Four quarter-turn catches hold the canopy of a spraying multirotor to its deck, and each needs a fixed keeper, 600 a year in all. Heights count from the deck's top and radii from the hub's centre: the catch's stud, 7 mm thick with flats 3.5 mm apart, enters the canopy's skin at radius 174.2, 16 mm up, falls by 3° on its way in and ends 11.5 mm further in, while its housing fills the first 6 mm; the deck has two 3.4 mm holes at radius 154.7, 6 mm either side of the stud's line, which can be reached from below. With the flats upright the canopy must lift straight off, with them level it must stay down against 10 N from its seal, and spray and dust reach the outside.

An angle of 1.9 mm 5052 does this in one cut and one bend. Its leg stands at radius 166.7, which leaves 1.5 mm to the catch's housing and lets the stud pass right through.

The leg has a keyhole: a 7.4 mm eye for the stud and a 4.6 mm neck up to the top edge. With its flats upright the 3.5 mm stud lifts out through the neck. Turned level, it is 7 mm wide and catches by 1.2 mm on each side. The neck flares at the top, so the canopy finds its way when it is set down.

The foot points inward, under the canopy, and carries two M3 clinch nuts. The screws come up from below, so there are no loose nuts to hold. 5052 takes the 2 mm inside bend without cracking, and the bracket is anodised black.

The part in CadQuery (millimetres):

```python
"""Canopy bracket. The origin lies on the deck's top, under the stud's line, at the leg's outer face (radius 166.7); x points in to the hub's centre, z up."""

import math
import cadquery as cq

CLINCH_HOLE = 4.2
SHEET = 1.9
CANOPY_R = 174
CANOPY_BELT = 15
CANOPY_SIDE_R = 160
CANOPY_DRAFT = 3
CATCH_H = 16
CATCH_BODY = 6
STUD_D = 7
KEYHOLE_PLAY = 0.4
KEYHOLE_NECK = 4.6
BRACKET_BEND, CANOPY_BRACKET = 2, dict(foot=18, leg=23, wide=22, holes=[(12, -6), (12, 6)])


def cos(a):
    return math.cos(math.radians(a))


def tan(a):
    return math.tan(math.radians(a))


CANOPY_SIDE = cq.Vector(CANOPY_R - CANOPY_SIDE_R, CANOPY_BELT)
CANOPY_RIM = CANOPY_SIDE.x + CANOPY_SIDE_R / cos(CANOPY_DRAFT) + CANOPY_BELT * tan(CANOPY_DRAFT)
CATCH_R = CANOPY_RIM - CATCH_H * tan(CANOPY_DRAFT)
CANOPY_BRACKET_R = CATCH_R - CATCH_BODY - 1.5
KEYHOLE_H = CATCH_H - (CATCH_R - CANOPY_BRACKET_R) * tan(CANOPY_DRAFT) - KEYHOLE_PLAY / 2


def keyhole():
    """An eye for the catch's stud, and a flared neck that only its flats pass."""
    neck, top = KEYHOLE_NECK / 2, CANOPY_BRACKET["leg"]
    eye = cq.Workplane("YZ").center(0, KEYHOLE_H).circle((STUD_D + KEYHOLE_PLAY) / 2).extrude(2 * SHEET, both=True)
    slot = (
        cq.Workplane("YZ")
        .polyline([(-neck, CATCH_H), (neck, CATCH_H), (neck, top - 1.5), (neck + 2, top + 0.5), (-neck - 2, top + 0.5), (-neck, top - 1.5)])
        .close()
        .extrude(2 * SHEET, both=True)
    )
    return eye.union(slot)


sizes = CANOPY_BRACKET
opening = keyhole()

foot, leg = sizes["foot"], sizes["leg"]
bend = BRACKET_BEND + SHEET
angle = (
    cq.Workplane("XZ")
    .moveTo(bend, 0)
    .lineTo(foot, 0)
    .lineTo(foot, SHEET)
    .lineTo(bend, SHEET)
    .tangentArcPoint((SHEET, bend), relative=False)
    .lineTo(SHEET, leg)
    .lineTo(0, leg)
    .lineTo(0, bend)
    .tangentArcPoint((bend, 0), relative=False)
    .close()
    .extrude(sizes["wide"] / 2, both=True)
)
holes = cq.Workplane("XY").pushPoints(sizes["holes"]).circle(CLINCH_HOLE / 2).extrude(SHEET)

result = angle.cut(holes).cut(opening)
```
